A gripper's jaw is moved by a pinion through a toothed rack; design the rack. Origin on the pinion's axis at its rear face, jaw shut; x along that axis, y along the travel.
- Pinion: C45 steel, blackened and not hardened, module 1, 18 teeth, 20° pressure angle, 5 mm wide. The rack runs at z = +9.
- Travel: 44 mm toward +y. There the rack's end, at y = 33 when shut, meets a fixed pin.
- Jaw carrier: seat at x = 5.3 for y 13 to 33, with M2.5 threads at y = 17 and 27, z = 13, and a lip whose face is at z = 16.5.
- A fixed ring lies at x = -0.2, and the pinion's flange, 36 mm in diameter, turns with its face at x = 0, so nothing may stand out behind.
- Force 83 N, thousands of cycles, dry, with lint about.
- The jaw is at the end of a robot arm: keep it light.
- Yearly need: 400.

Weight speaks for aluminium, wear against it. 7075-T6 with a hard anodised surface answers both: the tooth stress is low, about 83 / (5 x 1 x 0.48) = 35 MPa, and the hard layer faces the steel pinion, which is the softer of the two and wears first.

The bar is 85 x 8.5 x 5 mm. During the travel the pinion meets it from y = 0 to y = -44. The tooth gaps run two pitches further at both ends, from 6.3 to -50.3, so a full set of teeth is always in mesh. The rest, up to y = 33, stays plain for the screws and gives a square end for the stop pin.

Height follows from the lip: the back edge lies at z = 16.5, which leaves 6.25 mm of solid bar over the tooth roots. Both M2.5 screws are countersunk from behind, and the bar clears the turning flange by 0.3 mm and the fixed ring by 0.5 mm. The blank is milled and drilled first, then the teeth are cut, and anodising comes last.

The part in CadQuery (millimetres):

```python
"""Rack. x counts from the gripper's rear face, so that the pinion's rear face, the brief's origin, lies at x = 59.5.
The left jaw's rack lies above the pinion; the right one is the same piece, turned about the pinion's axis."""

from math import pi, radians, tan
import cadquery as cq

CLEAR = {2: 2.2, 2.5: 2.9, 3: 3.4, 4: 4.5, 8: 9}  # clearance holes
SMALL_LENGTH = 46  # the gripper's drive
HUB_UP = 3.5
GAP = 0.5
CUP_RIM = 5.5
GRIP_MOTOR_X = CUP_RIM + GAP + SMALL_LENGTH
GEAR_M = 1
PINION_TEETH = 18
GEAR_W = 5
FLANGE_T = 4
PINION_R, PINION_X = GEAR_M * PINION_TEETH / 2, GRIP_MOTOR_X + HUB_UP + FLANGE_T
RACK_X, RACK_Y, RACK_BACK, RACK_SCREWS, RACK_SCREW_Z, RACK_GAPS = PINION_X + 0.3, (-52, 33), 16.5, (17, 27), 13, range(-16, 3)


def sunk(body, places, d):
    """A hole for an ISO 10642 screw."""
    return body.pushPoints(places).cskHole(CLEAR[d], 2 * 1.12 * d, 90)


tip, root = PINION_R - GEAR_M, PINION_R + 1.25 * GEAR_M
half = lambda z: pi * GEAR_M / 4 + (PINION_R - z) * tan(radians(20))

profile = [(RACK_Y[0], tip)]
for k in RACK_GAPS:
    y = k * pi * GEAR_M
    profile += [(y - half(tip), tip), (y - half(root), root), (y + half(root), root), (y + half(tip), tip)]
profile += [(RACK_Y[1], tip), (RACK_Y[1], RACK_BACK), (RACK_Y[0], RACK_BACK)]

part = cq.Workplane("YZ", origin=(RACK_X, 0, 0)).polyline(profile).close().extrude(GEAR_W)

# seen from the rear, the local x axis runs along -y
rear = part.faces("<X").workplane(origin=(RACK_X, 0, 0))
result = sunk(rear, [(-y, RACK_SCREW_Z) for y in RACK_SCREWS], 2.5)
```
